A reel must lay 6.5 mm tether in even turns between drum flanges at ±105 mm from its middle. This screw moves the tether's guide to and fro without changing its direction of rotation. A belt turns it once for every three turns of the drum.

The guide's follower is a swivelling blade, 2.7 mm wide and 13 mm long. It sits 7 mm to the right of the tether, in a block with a 20.2 mm bore that runs along the screw.

The bearings have 12 mm bores and lie from −168 to −160 and from 164 to 172. The right one must slide off by hand. The belt pulley, bore 15 with a 5 mm keyway, sits from −156 to −134.

A tether leaving sideways loads the follower with up to 270 N along the screw. Everything gets wet and gritty. We build 200 a year.

Each drum turn must move the guide by slightly more than 6.5 mm. With a third of a turn to do it in, the lead has to be above 19.5 mm. I take 20, which lays the turns 6.67 mm apart.

Two crossed grooves of opposite hand make ten turns each and join in a half turn at both ends. That gives 200 mm of even travel and 3.2 mm more in each turnaround. The even travel starts at −93, so it takes the tether from −100 to +100, and the turnarounds take the guide on to ±103.

Each groove is 3 mm wide and 3 mm deep with a round root, so a ball-nosed cutter makes it, and leaves a 14 mm core. 270 N on a 20 mm lead asks only 0.86 N m before friction.

The screw is 20 mm bright bar in stainless 303, which resists the wet and cuts freely. Its ends are turned: 12.01 mm for a pressed bearing at the left, 11.98 for a sliding one at the right, and 15 mm with a keyseat for the pulley.

CAD program (build123d, mm):

```python
"""Reversing screw. z runs to the right from the reel's middle, x is up."""

import math
from build123d import *

X = Vector(1, 0, 0)
Z = Vector(0, 0, 1)
KEYSEAT_DEPTH = {2: 1.2, 3: 1.8, 4: 2.5, 5: 3, 6: 3.5}
LEAD_IN = 0.4
REEL_X = 166
PLATE_T = 4
SCREW_D = 20
SCREW_LEAD = 20
SCREW_TURNS = 10
SCREW_START = -93
BALL_GROOVE = (1.5, 8.5)
WIND_BELT_X = -149
CARRIAGE_X = 17
NUT_X = 7
DOWN = (Align.CENTER, Align.CENTER, Align.MAX)


def polar(radius, degrees):
    return radius * math.cos(math.radians(degrees)), radius * math.sin(math.radians(degrees))


def outline(*corners, plane=Plane.XY):
    """A closed outline; a third number rounds that corner."""
    with BuildSketch() as sketch:
        Polygon(*[corner[:2] for corner in corners], align=None)
        for corner in corners:
            if len(corner) > 2:
                fillet(sketch.vertices().sort_by_distance(corner[:2])[0], corner[2])
    face = sketch.sketch.face()
    return plane * (face if face.normal_at().Z > 0 else -face)


def turned(*corners, mode=Mode.ADD):
    """Revolves the half section (r, z) about Z; a third number chamfers that corner."""
    points = []
    for k, corner in enumerate(corners):
        here = Vector(corner[:2])
        beside = [Vector(corners[(k + step) % len(corners)][:2]) for step in (-1, 1)]
        points += [here + (other - here).normalized() * corner[2] for other in beside] if len(corner) > 2 else [here]
    revolve(outline(*[(p.X, p.Y) for p in points], plane=Plane.XZ), Axis.Z, mode=mode)


def stepped(*steps, start=0, bore=0, edge=LEAD_IN):
    """A shaft or sleeve of steps (diameter, end), with its outer corners and its bore chamfered."""
    corners, z = [(bore / 2, start, edge) if bore else (0, start)], start
    for k, (d, end) in enumerate(steps):
        rises = k == 0 or d - steps[k - 1][0] > 4 * edge
        falls = k == len(steps) - 1 or d - steps[k + 1][0] > 4 * edge
        wide = end - z > 3 * edge
        corners += [(d / 2, z, edge) if rises and wide else (d / 2, z), (d / 2, end, edge) if falls and wide else (d / 2, end)]
        z = end
    turned(*corners, (bore / 2, z, edge) if bore else (0, z))


def drill(places, d, depth):
    with Locations(*places):
        Cylinder(d / 2, depth, align=DOWN, mode=Mode.SUBTRACT)


def key_floor(width, shaft):
    return shaft / 2 - KEYSEAT_DEPTH[width]


def key_seat(width, shaft, z, length):
    """A shaft's keyseat toward +x, with its middle at z."""
    with BuildSketch(Plane((key_floor(width, shaft), 0, z), Z, X)) as slot:
        SlotOverall(length, width)
    extrude(slot.sketch, shaft, mode=Mode.SUBTRACT)


HOUSING_T = 8
SCREW_KEY = (WIND_BELT_X + 4, 16)
PAWL_Z = CARRIAGE_X + NUT_X
SCREW_PHASE = -360 * (PAWL_Z - SCREW_START) / SCREW_LEAD  # at PAWL_Z, where the follower is drawn, the right-hand groove lies on top
TURNAROUND, GROOVE_FLANK = SCREW_LEAD / math.tau, 1


def groove_point(degrees):
    """The middle of the groove's round root: ten turns out, half a turn round, ten turns back and half a turn round."""
    straight, stroke = 360 * SCREW_TURNS, SCREW_LEAD * SCREW_TURNS
    back, gone = divmod(degrees % (2 * straight + 360), straight + 180)
    z = SCREW_LEAD * gone / 360 if gone <= straight else stroke + TURNAROUND * math.sin(math.radians(gone - straight))
    return Vector(*polar(BALL_GROOVE[1], SCREW_PHASE + degrees), SCREW_START + (stroke - z if back else z))


def groove_run(start, end, radius):
    """The groove between two angles: a round root, and flanks that lean by GROOVE_FLANK."""
    count, high = round((end - start) / 10), SCREW_D / 2 + 0.4 - BALL_GROOVE[1]
    rim = radius + high * math.tan(math.radians(GROOVE_FLANK))
    with BuildLine() as section:
        ThreePointArc((0, radius), (-radius, 0), (0, -radius))
        Polyline((0, -radius), (high, -rim), (high, rim), (0, radius))
    stations = []
    for k in range(count + 1):
        angle = start + (end - start) * k / count
        here = groove_point(angle)
        stations.append(Plane(here, (here.X, here.Y, 0), groove_point(angle + 0.01) - groove_point(angle - 0.01)) * section.wire())
    return Solid.make_loft(stations)


def reversing_screw_blank():
    left, right = -REEL_X + HOUSING_T - 1.9, REEL_X + PLATE_T - HOUSING_T + 1.9
    with BuildPart() as screw:
        stepped((12.01, left), (14.98, WIND_BELT_X + 15), (SCREW_D, right - 4), (15, right), (11.98, right + 8), start=left - 8)
        drill([Pos(0, 0, right + 8)], 5, 6)
        key_seat(5, 15, *SCREW_KEY)
    return screw.part


ball = BALL_GROOVE[0]
with BuildPart() as screw:
    add(reversing_screw_blank())
    for k in range(2 * SCREW_TURNS + 1):
        start = 360 * k - 45
        add(groove_run(start, start + 365, ball + 0.01 * (k % 2 - 1) + 0.02 * (k > SCREW_TURNS)), mode=Mode.SUBTRACT, clean=False)

result = screw.part
```
